Live terminals stand on a small metal deck inside a chiller. This cover keeps fingers and drips off them and goes on after wiring.

Heights are from the shelf under the deck; lengths from the deck's middle; mm.
- Deck plate: 83.5 wide, top at 14, open along both long sides.
- Deck and end walls are bare galvanised steel, and earthed.
- End walls: 84 wide, outside faces 215.5 apart, with flat tops at 110.8.
- Each wall's top has an M4 thread on the centreline, at ±97.
- Cable grips in the end walls reach up to 97.5 and stand proud of them; they must stay free.
- A technician removes it from above, with the cabinet's top off.
- A soft 10 mm hose crosses over it, its underside about 170 up at the lowest; it can be pushed aside.
- Dry indoor air, drips possible; no load but handling.
- 1,500 a year.

The deck already closes the ends, so the cover only has to close the top and the two long sides. It is an inverted channel in 1.2 mm galvanised DX51D, cut and bent, with no paint. Its screws clamp bare metal to bare metal, which earths it through the deck.

The sides are 100 mm deep and end 12 mm above the shelf, 2 mm below the deck's top face, so there is no straight way in to the terminals. They clear the end walls by 1.4 mm each side, enough to drop on easily and far too little for a finger.

At the ends a 12 mm lip turns down over the walls, so that drips fall outside. It stops at 100 mm, 2.5 mm above the cable grips. The top lies on the walls' flat tops, and two M4 screws through 5 mm holes hold it from above, where the technician can reach. The hood must rise 99 mm to clear the walls and the hose leaves only 58, so the hose is pushed aside first.

The part in build123d (millimetres):

```python
"""Switchgear hood, drawn in its place in the cabinet: the shelf's top is at z = 401, the deck's middle at x = 84, y = 269."""

from build123d import *

RIGHT = (1, 0, 0)
FORE = (0, 1, 0)
UP = (0, 0, 1)
BOTH = (1, -1)
CUT = Mode.SUBTRACT
SKIN = 1.2
SHELF_Z = 401
SWITCHGEAR_X, HOOD_Y, HOOD_HALF, HOOD_H, HOOD_LIP = 84, (160, 378), 44, 100, 12
HOOD_Z = SHELF_Z + 12
GEAR_Y = (HOOD_Y[0] + 2, HOOD_Y[1] - 2)


def holes(places, d):
    """Holes through the sheets that lie under fasteners."""
    with Locations(*[place * Pos(0, 0, -2) for place in places]):
        Cylinder(d / 2, 9, mode=CUT)


def bent(axis, points, t, span, radius=None):
    """Sheet folded along a middle line, over a span along the axis."""
    plane = {RIGHT: Plane.YZ, FORE: Plane.XZ, UP: Plane.XY}[axis]
    with BuildPart() as sheet:
        with BuildSketch(Plane(Vector(axis) * min(span), plane.x_dir, plane.z_dir)):
            with BuildLine():
                FilletPolyline(*points, radius=radius or 1.5 * t)
            trace(line_width=t)
        extrude(amount=max(span) - min(span), dir=axis)
    return sheet.part


def mirrored(points):
    return [(-a, b) for a, b in points[::-1]] + points


HOOD_SCREWS = [Pos(SWITCHGEAR_X, y + s * 10, HOOD_Z + HOOD_H) for y, s in zip(GEAR_Y, BOTH)]

top, lip, (back, front) = HOOD_H - SKIN / 2, HOOD_H - HOOD_LIP, HOOD_Y
with BuildPart() as hood:
    with Locations((SWITCHGEAR_X, 0, HOOD_Z)):
        add(bent(FORE, mirrored([(HOOD_HALF, top), (HOOD_HALF, 0)]), SKIN, (back + 2, front - 2)))
        add(bent(RIGHT, [(back, lip), (back, top), (front, top), (front, lip)], SKIN, (2 - HOOD_HALF, HOOD_HALF - 2)))
    holes(HOOD_SCREWS, 5)

result = hood.part
```
